Close the back of a 100 mm air cylinder in a robot tool changer, and centre the changer on the robot's wrist. Taking the cylinder's end face as datum, the cover sits in a recess 142 mm across whose rim meets the wrist 5 mm behind the datum; six M5 threads lie on a 128 mm circle, a face seal runs at 116 mm, and the bore's mouth widens to 102 mm, with its air feed at 107 mm. The wrist has a 100 H7 recess at least 6 mm deep, the piston must stop 0.8 mm behind the datum, and six springs 19 mm across, on a 72 mm circle at the same angles as the threads, end 7 mm behind it and push with up to 770 N; pressure reaches 7 bar, and 200 are needed a year.

Two diameters must share one axis: the one that fits the body and the one that fits the wrist. Both are turned in one chucking from 7075-T6. The spigot is cut to 99.97 mm and grows to 100 h7 when anodised.

The rim is 4.8 mm thick in a 5 mm recess, so the body seats on the wrist and the cover doesn't. Sunk M5 heads stay below that face. At 7 bar, air inside the seal pushes with 0.7 × π × 58² = 7.4 kN, and the springs add up to 0.77 kN, or about 1.4 kN a screw.

A recess 0.8 mm deep and 111 mm across leads air from the feed over the bore's edge, and its floor is the piston's stop. The spring pockets reach down into the 5 mm spigot, which leaves 3 mm under them.

The model, in build123d:

```python
"""Rear cover. The cylinder's end face, the datum, lies at z = -35, and the wrist is toward -z."""

from collections import namedtuple
from math import cos, radians, sin, tan
from build123d import *

Thread = namedtuple("Thread", "d pitch core")
M3, M4, M5, M6 = Thread(3, 0.5, 2.5), Thread(4, 0.7, 3.3), Thread(5, 0.8, 4.2), Thread(6, 1, 5)
M8, M10 = Thread(8, 1.25, 6.8), Thread(10, 1.5, 8.5)
CLEAR = {M3: 3.4, M4: 4.5, M5: 5.5, M6: 6.6, M8: 9, M10: 11}
DRILL_ANGLE = 118
BODY_H = 40
PILOT_PLAY = 0.03
FLANGE_PILOT_R = 50
FLANGE_ANGLES = range(0, 360, 60)
CYLINDER_END = -35
COVER_R, COVER_T, SPIGOT_H, SPIGOT_PLAY = 71, 4.8, 5, 0.015
COVER_SCREW_R = 64
COVER_SINK_D = 11.6
AIR_ROOM_R = 55.5
REAR_AIR_H = 0.8
COVER_FLOOR = CYLINDER_END - REAR_AIR_H
SPRING_R, SPRING_ANGLES = 36, FLANGE_ANGLES
SPRING_POCKET_D = 19.6
SPRING_BACK_Z = -42


def polar(r, angle):
    return r * cos(radians(angle)), r * sin(radians(angle))


def circle_of(r, angles, z=0):
    return [(*polar(r, a), z) for a in angles]


def outline(points, plane=Plane.XZ):
    """A closed sketch through points; a third number rounds that corner."""
    with BuildSketch() as sketch:
        Polygon(*[p[:2] for p in points], align=None)
        for x, y, radius in (p for p in points if len(p) == 3):
            fillet(sketch.vertices().sort_by_distance((x, y, 0))[0], radius)
    return plane.location * sketch.sketch


def point_of(d):
    return d / 2 / tan(radians(DRILL_ANGLE / 2))


def bore(*steps, point=False):
    """The room of a hole along -z, by steps of (diameter, depth)."""
    points, top = [(0, 0)], 0
    for d, depth in steps:
        points += [(d / 2, -top), (d / 2, -depth)]
        top = depth
    with BuildPart() as room:
        revolve(outline([*points, (0, -top - point * point_of(d))]), Axis.Z)
    return room.part


def sunk(head, d, depth):
    """A 90 degree countersink over a through hole."""
    with BuildPart() as room:
        revolve(outline([(0, 1), (head / 2, 1), (head / 2, 0), (d / 2, (d - head) / 2), (d / 2, -depth), (0, -depth)]), Axis.Z)
    return room.part


def drill(room, *places):
    with Locations(*places):
        add(room, mode=Mode.SUBTRACT)


def from_behind(points):
    return [Pos(*p) * Rot(180, 0, 0) for p in points]


COVER_BACK, SPIGOT_END, SPIGOT_R = CYLINDER_END - COVER_T, -BODY_H - SPIGOT_H, FLANGE_PILOT_R - SPIGOT_PLAY
COVER_PROFILE = [(SPIGOT_R - 1, SPIGOT_END), (SPIGOT_R, SPIGOT_END + 1), (SPIGOT_R, COVER_BACK),
                 (COVER_R - PILOT_PLAY, COVER_BACK), (COVER_R - PILOT_PLAY, CYLINDER_END - 1), (COVER_R - PILOT_PLAY - 1, CYLINDER_END)]

with BuildPart() as cover:
    revolve(outline([(0, SPIGOT_END), *COVER_PROFILE, (AIR_ROOM_R, CYLINDER_END), (AIR_ROOM_R, COVER_FLOOR), (0, COVER_FLOOR)]), Axis.Z)
    drill(bore((SPRING_POCKET_D, CYLINDER_END - SPRING_BACK_Z)), *circle_of(SPRING_R, SPRING_ANGLES, CYLINDER_END))
    drill(sunk(COVER_SINK_D, CLEAR[M5], COVER_T), *from_behind(circle_of(COVER_SCREW_R, FLANGE_ANGLES, COVER_BACK)))

result = cover.part
```
